- Joins rail, lead nut and plate-carrying head in a stacker's lift; stroke 64 mm.
- Datum: rail block's face ("out" from it), middle plane, nut's flange face (height zero).
- Rail block: 27 x 34.7 mm; M3 threads at ±10 mm, 10.5 and 25.5 mm up.
- Nut: axis 14.5 mm out, barrel 10.2 x 11.5 mm, M3 screws 6.5 and 22.5 mm out. Its 8 mm lead screw stands 84 mm up when parked.
- Head: 8 mm wide bar seated 96 mm up, M3 screws 27 and 38 mm out. It reaches 91.5 mm out; plates are centred at 45 mm.
- Drip tray: underside 36 mm up, M3 screws at ±10 mm, 4.5 mm out.
- Home sensor: 5 mm fork gap centred 42 mm out, open from 2.5 to 10 mm below zero; blocked when parked. Overrun 1 mm, onto a pin 9.5 mm aside.
- Everything above the tray passes a 20 mm wide slot.
- Stall force 139 N.
- Yearly need: 300.

Rail face, nut seat and head seat must keep their places to one another, so one piece of 6061-T6 is milled with all three and no joint between them.

The foot, 27 x 22 x 36 mm, covers the rail block and takes the nut's barrel in a 10.5 mm bore. The parked screw stands 48 mm above the foot, so the stem cannot sit over it. It rises 22 mm out, 3.5 mm clear of the screw, and also gives the nut's outer fixing screw its metal.

The stem is 14 mm wide, leaving 3 mm a side in the slot, and 21 mm deep, room for both head screws. With 139 N at the plate's centre, 12.5 mm off its axis, it sees 139 x 12.5/1029 + 139/294 = 2.2 MPa.

An 8.05 mm slot in its top squares the head: 0.05 mm of play over 21 mm lets the far end swing 0.14 mm. A 2 mm flag below the stem enters the fork and still clears its floor by 1 mm at overrun.

The part in FreeCAD (millimetres):

```python
"""Lift column.

+y points out and +z up. The rail block's face is at y = -45, the nut's flange face at z = 70
and the middle plane at x = 0.
"""

import FreeCAD as App
import Part
from FreeCAD import Vector

BULK_Y = -58


def pair(x, *rest):
    return [(-x, *rest), (x, *rest)]


REST_Z = 178.5
SEAT_DROP = 5.5
BAR_W = 8
BAR_H = 7
SEAT_Z = REST_Z - SEAT_DROP
HEAD_SCREWS = [(0, -7), (0, -18)]
SCREW_Y = -30.5
BLOCK_H = 13
CARRIAGE_Z, CARRIAGE_H, CARRIAGE_W, STEM_W, STEM_FRONT, STEM_BACK, STEM_SLOT, VANE_T, VANE_H = 70, 36, 27, 14, -23, -2, (BAR_W + 0.05, 3), 2, 8
CARRIAGE_Y = BULK_Y + BLOCK_H
CARRIAGE_MID = CARRIAGE_Z + CARRIAGE_H / 2
BLOCK_SCREWS = [(x, CARRIAGE_MID + z) for x in (-10, 10) for z in (-7.5, 7.5)]
NUT_BORE = 10.5
NUT_SCREWS = [(0, SCREW_Y - 8), (0, SCREW_Y + 8)]
TRAY_Z = CARRIAGE_Z + CARRIAGE_H
TRAY_SCREWS = pair(10, -40.5)
UP, DOWN = Vector(0, 0, 1), Vector(0, 0, -1)
CLEAR = {2.5: 2.7, 3: 3.4, 4: 4.5, 5: 5.5}


def blind(shape, z, points, way, d, depth):
    """Holes that start at height z and end in the drill's point."""
    for x, y in points:
        start = Vector(x, y, z)
        shape = shape.cut(Part.makeCylinder(d / 2, depth, start, way))
        shape = shape.cut(Part.makeCone(d / 2, 0, 0.3 * d, start + way * depth, way))
    return shape


def tapped(shape, z, points, way, d, pitch, depth):
    shape = blind(shape, z, points, way, d - pitch, depth + 3 * pitch)
    for x, y in points:
        shape = shape.cut(Part.makeCylinder(d / 2, depth, Vector(x, y, z), way))
    return shape


STEM_TOP = SEAT_Z - BAR_H

carriage = Part.makeBox(CARRIAGE_W, STEM_FRONT - CARRIAGE_Y, CARRIAGE_H,
                        Vector(-CARRIAGE_W / 2, CARRIAGE_Y, CARRIAGE_Z))
stem = Part.makeBox(STEM_W, STEM_BACK - STEM_FRONT, STEM_TOP + STEM_SLOT[1] - CARRIAGE_Z,
                    Vector(-STEM_W / 2, STEM_FRONT, CARRIAGE_Z))
vane = Part.makeBox(STEM_W, VANE_T, VANE_H,
                    Vector(-STEM_W / 2, STEM_BACK - VANE_T, CARRIAGE_Z - VANE_H))  # the home flag
column = carriage.fuse(stem).fuse(vane).removeSplitter()

# the slot that squares the head
column = column.cut(Part.makeBox(STEM_SLOT[0], 60, STEM_SLOT[1],
                                 Vector(-STEM_SLOT[0] / 2, -30, STEM_TOP)))

column = column.cut(Part.makeCylinder(NUT_BORE / 2, CARRIAGE_H, Vector(0, SCREW_Y, CARRIAGE_Z), UP))
for x, z in BLOCK_SCREWS:
    column = column.cut(Part.makeCylinder(CLEAR[3] / 2, STEM_FRONT - CARRIAGE_Y,
                                          Vector(x, CARRIAGE_Y, z), Vector(0, 1, 0)))

column = tapped(column, CARRIAGE_Z, NUT_SCREWS, UP, 3, 0.5, 7.5)
column = tapped(column, STEM_TOP, HEAD_SCREWS, DOWN, 3, 0.5, 8)
column = tapped(column, TRAY_Z, TRAY_SCREWS, DOWN, 3, 0.5, 5.5)

result = column.removeSplitter()
Part.show(result)
```
